Design the floor of the rear half of a 600 kg rack carrier. x runs back from the drive axle, y from the centre line; the floor's underside is 28 above the ground.

It ties together the feet of two side walls (M6 threads at y ±249.5, x 100, 140, 180 and 220) and two cross walls (M6 at x 317 and 353, y ±45). Castors at x 335, y ±220 pass through it, sweeping a radius of 66 and shifting 5 sideways. A bumper rail runs round the end, its inside R142.4 about x 300, y ±170. Skirts stand at y ±324, x 95 to 225.

Cover posts with M6 threads stand at (414, ±170) and (143, ±285), and a panel's foot takes M6 screws at (433, ±67). Three contactors (M4, 68 apart) and a braking resistor (M4, 102 apart) need places.

The front floor ends at x 74. The drive wheels, 200 across, turn on the front half with their tyres at y ±280 to ±320. The halves hinge 185 above the ground, 3° each way. Hands reach the edges. 300 a year.

Everything mounts flat, so this is one laser-cut plate of S355, 6 thick, which also welds well to rail and skirts.

Its front edge lies at x 86, 12 behind the other floor. At full fold the gap closes by 157 x tan 3° = 8.2, so the two never touch.

The castor wells are 150 across: 75 less the 66 sweep and the 5 of rocking leaves 4. That brings each well within 6.4 of the outer edge. I accept this narrow rim because the rail is welded along it.

Walls and posts are screwed from below through 6.6 holes. The panel's foot and the electrical units are screwed from above, so their holes are tapped M6 and M4 in the plate. The braking resistor lies flat on the steel, which takes its heat. The outline, wells and tapped holes have their edges broken by 0.3 on both faces. The plate is painted after welding.

The part in FreeCAD (millimetres):

```python
"""Rear floor. Its underside lies on z = 0, which is 28 above the ground."""

import math
import FreeCAD as App
import Part
from FreeCAD import Vector

SIDES = (-1, 1)
CLEAR = {3: 3.4, 4: 4.5, 5: 5.5, 6: 6.6, 8: 9, 10: 11}  # clearance holes
PITCH = {3: 0.5, 4: 0.7, 5: 0.8, 6: 1, 8: 1.25, 10: 1.5}
EDGE_BREAK = 0.3  # cut edges that a hand meets are broken by so much, or tumbled
FACING = 1  # what is milled off rolled plate where a flange bears on it


def polar(r, angle, centre=(0, 0)):
    return centre[0] + r * math.cos(math.radians(angle)), centre[1] + r * math.sin(math.radians(angle))


def ring(r, count, start=0, centre=(0, 0)):
    return [polar(r, start + 360 * k / count, centre) for k in range(count)]


def pair(length, centre=(0, 0), angle=0):
    return ring(length / 2, 2, angle, centre)


CORNER_X = 300
CORNER_Y = 170
REAR_POSTS = [(x, s * y) for x, y in ((414, 170), (143, 285)) for s in SIDES]
SKIRT_X0 = 95
SKIRT_X1 = 225
SKIRT_Y = 330
RAIL_R = 146.4
RAIL_T = 4
FLOOR_T = 6
PLATE = 12
FLOOR_R = RAIL_R - RAIL_T
REAR_START = 86
FLOOR_WAIST_Y = 274
SIDE_T = PLATE - FACING  # the side walls are faced on both sides
FRONT_WALL_Y, PIVOT_STEP = 270, 15  # outer face, and from each plate's outer face to the next one's
REAR_WALL_Y = FRONT_WALL_Y - PIVOT_STEP
CASTOR_X = 335
CASTOR_Y = 220
ROCKING_WELL = 150
ROCKER_T = 20
ROCKER_GAP = 2
CROSS_WALLS = (CASTOR_X - ROCKER_T / 2 - ROCKER_GAP - PLATE, CASTOR_X + ROCKER_T / 2 + ROCKER_GAP)  # front faces
REAR_FEET = (100, 140, 180, 220)
CROSS_FEET = (-45, 45)
EAR = 12
CONTACTOR, CONTACTORS_AT = (56, 42, 46), [(226, 62), (226, 12), (254, -40)]  # on the rear floor
CHOPPER, CHOPPER_AT = (90, 44, 36), (190, -216)  # the floor takes its heat
SERVICE_X = 420
SERVICE_FOOT = pair(134, (SERVICE_X + 13, 0), 90)


def ears(box, centre=(0, 0), angle=0):
    return pair(box[0] + EAR, centre, angle)


def outline_plate(corners, thickness):
    """A plate on z = 0 with a closed outline through corners (u, v) or (u, v, radius)."""
    points = [Vector(c[0], c[1], 0) for c in corners]
    plate = Part.Face(Part.makePolygon(points + points[:1])).extrude(Vector(0, 0, thickness))
    for u, v, r in (c for c in corners if len(c) > 2):
        middle = Vector(u, v, thickness / 2)
        plate = plate.makeFillet(r, [e for e in plate.Edges if e.CenterOfMass.distanceToPoint(middle) < 0.01])
    return plate


def both_sides(corners, axis=0):
    """One half of an outline, and its image with that coordinate turned round."""
    return [*corners, *[tuple(-v if k == axis else v for k, v in enumerate(c)) for c in corners[::-1]]]


def holes(d, places):
    """Cylinders for holes through the floor."""
    return [Part.makeCylinder(d / 2, FLOOR_T + 2, Vector(u, v, -1)) for u, v in places]


def mouths(piece, *sizes):
    """The edges of the bores of these diameters, which are to be broken."""
    return [e for e in piece.Edges if isinstance(e.Curve, Part.Circle) and round(2 * e.Curve.Radius, 2) in sizes and e.isClosed()]


REAR_FLOOR_SCREWS = [*[(x, s * (REAR_WALL_Y - SIDE_T / 2)) for s in SIDES for x in REAR_FEET], *[(x + PLATE / 2, y) for x in CROSS_WALLS for y in CROSS_FEET]]


def floor_plate(end, start):
    """A floor plate from the hinge to one end: narrow beside the wheel, wide at the skirt."""
    x, y, skirt = CORNER_X + FLOOR_R, CORNER_Y + FLOOR_R, SKIRT_Y - FLOOR_T
    half = [(start, FLOOR_WAIST_Y), (end * SKIRT_X0, FLOOR_WAIST_Y, 3), (end * SKIRT_X0, skirt), (end * SKIRT_X1, skirt), (end * SKIRT_X1, y), (end * x, y, FLOOR_R)]
    return outline_plate(both_sides(half, 1), FLOOR_T)


def open_edges(floor, *openings):
    """A floor plate's outline, its tapped holes and its openings of these diameters, on both faces."""
    flats = [f for f in floor.Faces if isinstance(f.Surface, Part.Plane) and abs(f.normalAt(0, 0).z) > 0.99]
    return [e for face in flats for e in face.OuterWire.Edges] + mouths(floor, *PITCH, *openings)


floor = floor_plate(1, REAR_START)
floor = floor.cut(
    holes(ROCKING_WELL, pair(2 * CASTOR_Y, (CASTOR_X, 0), 90))
    + holes(CLEAR[6], REAR_POSTS + REAR_FLOOR_SCREWS)
    + holes(6, SERVICE_FOOT)
    + holes(4, ears(CHOPPER, CHOPPER_AT) + [p for place in CONTACTORS_AT for p in ears(CONTACTOR, place)])
)
floor = floor.makeChamfer(EDGE_BREAK, open_edges(floor, ROCKING_WELL))

result = floor
Part.show(result)
```
